Job: carry the leg's sideways torque from the hip's roll axis up to a bridge above it. One arm stands at the servo's horn and an identical one at the idler opposite.

Datum is the roll axis, on the horn's face. The horn is 28 mm across, with a 10 mm boss 1.8 mm high and eight M2.5 threads on a 22 mm circle. The idler has four of those threads and no boss.

The bridge ends flush with the horn's face. Its end is 34 mm wide and lies 30 to 40 mm above the axis. At 35 mm height it has M3 threads at 5 mm to each side of the middle, and 3 mm pins, 3 mm proud, at 12.5 mm to each side.

The servo stalls at 10.6 N m and reverses at every step, so any play shows as a wobble of the whole robot. 80 arms a year.

Play decides this part more than strength does. Held by two M3 screws in 3.4 mm holes, 10 mm apart, the arm could turn about their middle by 0.4 / 5 at each reversal, about 4.6 degrees. The pins stand 25 mm apart. I ream their holes together with the bridge, as a marked pair, to 0.03 mm of play: 0.03 / 12.5, about 0.14 degree. Each pin then takes 10.6 / 0.025 = 424 N, which is 47 MPa of bearing pressure in 3 mm sheet.

The arm is a flat laser-cut strip of 5052, as wide as the bridge, with a round end about the axis. At the row of pins and screws, with the holes taken out, bending reaches about 28 MPa at stall.

At the horn a reamed 10 mm seat centres the arm on the boss. Eight countersunk M2.5 holes surround it, because a cone leaves the joint no play. The same pattern serves the idler, which uses four of them.

The part in FreeCAD (millimetres):

```python
"""Hip yoke arm."""

import math
import FreeCAD as App
import Part
from FreeCAD import Vector

HEAVY = 3
CLEAR = {2: 2.4, 2.5: 2.9, 3: 3.4}  # clearance holes, by thread
SUNK_HEAD = 2.24  # ISO 10642 head, in thread diameters
PILOT_FIT = 0.03

LEG_CIRCLE = 22  # the horn's bolt circle
LEG_SCREW = 2.5  # and its thread
HORN_BOSS = (10, 1.8)
HIP_YOKE_HIGH = 40
HIP_YOKE_W = 34
HIP_YOKE_LUG = (12, 10)
YOKE_SCREW_X, YOKE_DOWEL_X, DOWEL = 5, 12.5, (3, 8)
UP = Vector(0, 0, 1)


def bolt_circle(d, count=4):
    return [(d / 2 * math.cos(a), d / 2 * math.sin(a)) for a in (math.radians(45 + 360 * k / count) for k in range(count))]


def holes(points, d):
    return [Part.makeCylinder(d / 2, HEAVY, Vector(x, y, 0)) for x, y in points]


ARM_SCREWS, ARM_DOWELS = ([(way * x, HIP_YOKE_LUG[1] / 2 - HIP_YOKE_HIGH) for way in (1, -1)] for x in (YOKE_SCREW_X, YOKE_DOWEL_X))
HIP_ARM_MOUTHS = [Vector(x, y, HEAVY) for x, y in bolt_circle(LEG_CIRCLE, 8)]


def hip_arm_blank():
    """Hangs from the bridge's end to the roll axis at the origin; y points down, and z = 0 lies on the horn's face."""
    r = HIP_YOKE_W / 2
    left, right = Vector(-r, 0, 0), Vector(r, 0, 0)
    sides = Part.makePolygon([left, Vector(-r, -HIP_YOKE_HIGH, 0), Vector(r, -HIP_YOKE_HIGH, 0), right])
    end = Part.Arc(right, Vector(0, r, 0), left).toShape()
    outline = Part.Wire(sides.Edges + [end])
    arm = Part.Face(outline).extrude(UP * HEAVY)
    return arm.cut(holes([(0, 0)], HORN_BOSS[0]) + holes(ARM_SCREWS, CLEAR[3]) + holes(ARM_DOWELS, DOWEL[0] + PILOT_FIT))


blank = hip_arm_blank()
places = HIP_ARM_MOUTHS
d = LEG_SCREW
t = HEAVY

r, rim = CLEAR[d] / 2, SUNK_HEAD * d / 2
sink = rim - r
hole = Part.makeCylinder(r, t - sink, Vector(0, 0, -t)).fuse(Part.makeCone(r, rim, sink, Vector(0, 0, -sink)))

result = blank.cut([hole.translated(place) for place in places])
Part.show(result)
```
